This is the sealed body of a six-wheeled sewer crawler, 100 a year, IP68 to 10 m. Datum: the floor under the middle axle, x forward, y left, z up, in mm.

- Side plates close it at y = ±77. Axles: x = -175, 0, 175, z = 68.5. Their 46.3 gears and a cover reach in to y = ±63.
- A deck closes the top at z = 126, from x = -247 to 91.
- The twin wheel drive drops in from above. Its ears rest at z = 109.5, with M4 screws at x = -175 ± 7, y = ±56 and 4 mm dowels at x = -175, y = ±55.5. Its motors reach x = 5 and down to z = 17.5.
- A 61 × 117 × 12 power converter at x = 37 needs cooling.
- The floor also takes the electronics tray, on M3 posts at x = -128 and -8, y = ±50, and a braking resistor, on an M3 screw at x = -100, y = 52. The tether's earth lug needs its own M4 screw in the hull.
- Rear: M20 × 1.5 tether socket and camera, an M6 fill valve, and an M10 × 17 towing stud that pulls 1,960 N.
- The folded lamps, 94 wide, fill x = 195 to 269 down to z = 90.

Two side plates, a deck and a row of rear fittings all seal on this piece, so I mill it from one block of 6061-T6, with no joints of its own. At 100 a year that needs no casting tool.

The block is 504 × 154 × 118. The bay runs through from side to side, so both gear spaces are cut from the open sides. O-ring grooves 2.7 × 1.5 squeeze a 2 mm cord by 25%. The bay floor rises in a wave over the four side screws along the bottom, and its radii keep the cord from bending tighter than 10.

The floor is 9 thick and carries the converter, whose heat goes into the hull; under the motors it is sunk to 5 for clearance. Ledges beside the hatch take the drive's ears. The rear wall is 12 thick, with a 30 boss in the middle so that the towing thread stays blind. A scoop in the nose, sloping 10° and 127 wide, makes room for the folded lamps.

The part in build123d (millimetres):

```python
"""Hull."""

import math
from build123d import *

SIDES = (-1, 1)  # right, left
CUT = Mode.SUBTRACT
PITCH = {2: 0.4, 2.5: 0.45, 3: 0.5, 4: 0.7, 5: 0.8, 6: 1, 8: 1.25, 10: 1.5, 12: 1, 16: 1.5, 20: 1.5, 26: 1}  # ISO 261; fine from M12
TAP_DRILL = {2: 1.6, 2.5: 2.05, 3: 2.5, 4: 3.3, 5: 4.2, 6: 5, 8: 6.8, 10: 8.5, 12: 11, 16: 14.5, 20: 18.5}
GROOVE = {1.5: (2.1, 1.15), 2: (2.7, 1.5)}  # O-ring cord: groove width, depth (ISO 3601-2, static)
WHEEL_D, AXLE_PITCH = 137, 175
AXLE_Z = WHEEL_D / 2
AXLES = (-AXLE_PITCH, 0, AXLE_PITCH)
DRIVE_EARS = 56
LIFT_EARS = 45
EAR = (41, 49)
EAR_X = 7
DOWEL_SEAT = 3.97
DRIVE_DOWELS, LIFT_DOWELS = ([(0, s * (ears - 0.5)) for s in SIDES] for ears in (DRIVE_EARS, LIFT_EARS))
HULL_HALF = 77
HULL_TOP = 126
HULL_BOTTOM = 8
HULL_REAR = -247
NOSE = 257
HULL = [(HULL_REAR, HULL_TOP), (HULL_REAR, HULL_BOTTOM, 25), (205, HULL_BOTTOM, 60), (NOSE, 28, 3), (NOSE, 47, 4), (205, HULL_TOP, 25)]
RIBS = [-142.5 + k * AXLE_PITCH / 2 for k in range(4)]
SIDE_SCREWS = [(x, z) for x in RIBS for z in (19, 116)] + [(-229, 116), (-229, 27), (198, 113), (216, 29)]
SIDE_DOWELS = {s: [(x + 5 * s, 117) for x in (-185, 65)] for s in SIDES}  # a hole and a slot in each plate
FLOOR, RIB_TOP, CEILING, BAY_REAR, GEAR_BAY_Y, SEAL_LAND = 17, 31, 103, -235, 66.5, 3
BAY_FLOOR = [(BAY_REAR, CEILING, 10), (BAY_REAR, 50, 10), (-205, FLOOR, 10), *[p for x in RIBS for p in ((x - 20, FLOOR, 10), (x, RIB_TOP, 13), (x + 20, FLOOR, 10))], (196, FLOOR, 10)]
BAY = [*BAY_FLOOR, (212, 51, 10), (115.5, 68, 8), (92, CEILING, 10)]
BAY_STEP, BAY_STEP_Y = [*BAY_FLOOR, (216, 60, 10), (105, 81, 10), (92, CEILING, 10)], 58  # under the scoop's bevels
GEAR_BAY = [*BAY_FLOOR, (216, 60, 10), (198, CEILING, 12)]
HATCH = [(-228, -60, 10), (68, -60, 10), (68, 60, 10), (-228, 60, 10)]
LEDGE_Y, LEDGE_HALF = 51.5, 14
WELL_REAR, SUMP, SUMP_FLOOR = -216, [(-214, -44, 10), (0, -44, 10), (0, 44, 10), (-214, 44, 10)], 13  # the floor is levelled under the hatch, and sunk under the motors
EARTH = (-222.5, 0)
EARTH_SEAT = 66
TOW_BOSS_HALF, TOW_THREAD = 14, 17
BAY_MIDDLE = [BAY[0], (BAY_REAR, EARTH_SEAT, 10), (WELL_REAR - 1, EARTH_SEAT, 1), (WELL_REAR - 1, 30.2, 10), *BAY[2:]]
RESISTOR = (-100, 52)
SCOOP_AT, SCOOP_SLOPE, SCOOP_LENGTH, SCOOP_HALF, SCOOP_BEVEL = (255, 0, 50), 10, 156, 63.5, 18
TETHER, REAR_CAMERA_Z, TOW_Z, HULL_VALVE = (-40, 72), 104, 46, (40, 72)  # the tow eye swivels all round, 11 clear of a tether plug of 28
TRAY_SCREWS = [(x, s * 50) for x in (-128, -8) for s in SIDES]
CONVERTER_X, CONVERTER, MODEM_X, MODEM = 37, (61, 117, 12), 25, (36, 61, 13)  # the converter, a full brick, lies on the floor and is cooled by the hull
MODULE_HOLES = {size: [(u * (size[0] / 2 - 5.1), v * (size[1] / 2 - 5.1)) for u in SIDES for v in SIDES] for size in (CONVERTER, MODEM)}
CONVERTER_SCREWS, MODEM_SCREWS = ([(x + u, v) for u, v in MODULE_HOLES[size]] for x, size in ((CONVERTER_X, CONVERTER), (MODEM_X, MODEM)))
DECK_SCREWS = [(x, s * 70) for x in (-239, -79, 1, 81) for s in SIDES] + [(x, s * 24) for x in (-239, 81) for s in SIDES]
SHOULDER_SCREWS = [(-163, s * 71.5) for s in SIDES]


def outline(points):
    """A closed wire through corners (u, v) or (u, v, radius)."""
    corners = []
    for before, here, after in zip(points[-1:] + points[:-1], points, points[1:] + points[:1]):
        p, radius = Vector(*here[:2]), here[2] if len(here) > 2 else 0
        a, b = (Vector(*before[:2]) - p).normalized(), (Vector(*after[:2]) - p).normalized()
        half = math.radians(a.get_angle(b)) / 2
        run = radius / math.tan(half)
        corners.append((p + a * run, p + (a + b).normalized() * (radius / math.sin(half) - radius), p + b * run) if radius else (p, None, p))
    edges = []
    for (start, middle, end), following in zip(corners, corners[1:] + corners[:1]):
        edges += [Edge.make_three_point_arc(start, middle, end)] if middle is not None else []
        edges.append(Edge.make_line(end, following[0]))
    return Wire(edges)


def grown(points, by):
    """The corners of a counter-clockwise outline, moved outward."""
    moved = []
    for before, here, after in zip(points[-1:] + points[:-1], points, points[1:] + points[:1]):
        a, b = (Vector(*here[:2]) - Vector(*before[:2])).normalized(), (Vector(*after[:2]) - Vector(*here[:2])).normalized()
        p = Vector(*here[:2]) + Vector(a.Y + b.Y, -a.X - b.X) * (by / (1 + a.dot(b)))
        moved.append((p.X, p.Y, here[2] + math.copysign(1, a.cross(b).Z) * by))
    return moved


def box(u0, u1, v0, v1, radius=0):
    return [(u0, v0, radius), (u1, v0, radius), (u1, v1, radius), (u0, v1, radius)]


def on(axis, at):
    """The sketch plane across an axis: (y, z) across X, (x, z) across Y, (x, y) across Z."""
    return {"X": Plane.YZ.offset(at), "Y": Plane.XZ.offset(-at), "Z": Plane.XY.offset(at)}[axis]


def way(axis, sign=1):
    return Vector(*(sign * (axis == name) for name in "XYZ"))


def disc(diameter, at=(0, 0)):
    return Pos(*at) * Face(Wire.make_circle(diameter / 2))


def prism(sketch, axis, start, end, mode=Mode.ADD):
    """Extrudes a face or a list of corners from one station to another."""
    face = Face(outline(sketch)) if isinstance(sketch, list) else sketch
    return extrude(on(axis, start) * face, abs(end - start), dir=way(axis, math.copysign(1, end - start)), mode=mode)


def tapped(d, screw):
    """The steps of a blind tapped hole that takes so much screw."""
    thread = math.ceil(2 * (screw + 1.5 * PITCH[d])) / 2
    return (d, thread), (TAP_DRILL[d], thread + math.ceil(3 * PITCH[d] + 0.2) / 2)


def holes(axis, start, sign, points, *steps, sunk=0):
    """Holes from a face, in steps of (diameter, depth from the face); sunk: the diameter of a 90 degree countersink."""
    profile, top = [(0, 0)], 0
    for d, depth in steps:
        profile += [(sunk / 2, 0), (d / 2, (sunk - d) / 2)] if sunk and not top else [(d / 2, top)]
        profile, top = profile + [(d / 2, depth)], depth
    tool = Solid.revolve(Plane.XZ * Face(outline(profile + [(0, top)])), 360, Axis.Z)
    add([Plane(on(axis, start).from_local_coords(p), z_dir=way(axis, sign)) * tool for p in points], mode=CUT)


def seal_groove(path, cord, axis, face, sign):
    """The groove for an O-ring that follows path, or lies on a circle if path is (bore, centre)."""
    width, depth = GROOVE[cord]
    edge = (lambda by: outline(grown(path, by))) if isinstance(path, list) else (lambda by: disc(path[0] + cord + 2 * by, path[1]).outer_wire())
    prism(Face(edge(width / 2), [edge(-width / 2)]), axis, face, face + sign * depth, CUT)


def rim(part, axis, end):
    """The outer edges of a piece's first (0) or last (-1) face along an axis."""
    return part.faces().filter_by(Axis((0, 0, 0), way(axis))).sort_by(Axis((0, 0, 0), way(axis)))[end].outer_wire().edges()


SCOOP_PLANE = Plane(Location(SCOOP_AT, (0, SCOOP_SLOPE, 0)))
FLOOR_TAP, EARTH_TAP, TOW_TAP = tapped(3, 4), tapped(4, 7.2), tapped(10, TOW_THREAD)


def make_scoop():
    """The trough in the nose that takes the folded lamps."""
    with BuildPart() as scoop:
        prism(box(-SCOOP_LENGTH, 60, -SCOOP_HALF, SCOOP_HALF, 30), "Z", 0, 100)
        chamfer(rim(scoop.part, "Z", 0), SCOOP_BEVEL)
        fillet([e for e in scoop.edges() if e.bounding_box().size.Z < 0.01 and e.center().Z < SCOOP_BEVEL + 1], 7)
    return SCOOP_PLANE * scoop.part


scoop = make_scoop()
with BuildPart() as hull:
    prism(HULL, "Y", -HULL_HALF, HULL_HALF)
    add(scoop, mode=CUT)
    prism(BAY_MIDDLE, "Y", -TOW_BOSS_HALF, TOW_BOSS_HALF, CUT)
    for s in SIDES:
        prism(BAY, "Y", s * TOW_BOSS_HALF, s * HULL_HALF, CUT)
        prism(BAY_STEP, "Y", s * BAY_STEP_Y, s * GEAR_BAY_Y, CUT)
        prism(GEAR_BAY, "Y", s * GEAR_BAY_Y, s * HULL_HALF, CUT)
        seal_groove(grown(GEAR_BAY, SEAL_LAND), 2, "Y", s * HULL_HALF, -s)
        holes("Y", s * HULL_HALF, -s, SIDE_SCREWS, *tapped(5, 8))
        holes("Y", s * HULL_HALF, -s, SIDE_DOWELS[s], (4, 7), (3.8, 8))
    # The hatch, with a ledge on each side for the drive housing
    ledge_top, (x0, y0, r), (x1, y1, _) = AXLE_Z + EAR[0], HATCH[0], HATCH[2]
    ledge = [(AXLES[0] - LEDGE_HALF - 9, y0, r), (AXLES[0] - LEDGE_HALF, -LEDGE_Y, 3), (AXLES[0] + LEDGE_HALF, -LEDGE_Y, 3), (AXLES[0] + LEDGE_HALF + 9, y0, r)]
    well = [HATCH[0], *ledge, *HATCH[1:3], *[(x, -y, c) for x, y, c in ledge[::-1]], HATCH[3]]
    prism(HATCH, "Z", ledge_top, HULL_TOP, CUT)
    prism(well, "Z", EARTH_SEAT, ledge_top, CUT)
    holes("Z", ledge_top, -1, [(AXLES[0] + u * EAR_X, s * DRIVE_EARS) for u in SIDES for s in SIDES], (4, ledge_top - CEILING))
    holes("Z", ledge_top, -1, [(AXLES[0] + x, y) for x, y in DRIVE_DOWELS], (DOWEL_SEAT, ledge_top - CEILING))
    seal_groove(grown(HATCH, SEAL_LAND + 0.5), 2, "Z", HULL_TOP, -1)
    holes("Z", HULL_TOP, -1, DECK_SCREWS + SHOULDER_SCREWS, *tapped(5, 11))
    prism([(max(x, WELL_REAR), y, c) for x, y, c in well], "Z", FLOOR, EARTH_SEAT, CUT)
    prism(SUMP, "Z", SUMP_FLOOR, FLOOR, CUT)
    holes("Z", FLOOR, -1, [*TRAY_SCREWS, *CONVERTER_SCREWS, RESISTOR], *FLOOR_TAP)
    holes("Z", EARTH_SEAT, -1, [EARTH], *EARTH_TAP)
    # Rear wall: tether socket, rear camera, tow eye, fill valve
    holes("X", HULL_REAR, 1, [TETHER, (0, REAR_CAMERA_Z)], (20, 25))
    holes("X", HULL_REAR, 1, [(0, TOW_Z)], *TOW_TAP)
    holes("X", HULL_REAR, 1, [HULL_VALVE], (6, 16))

result = hull.part
```
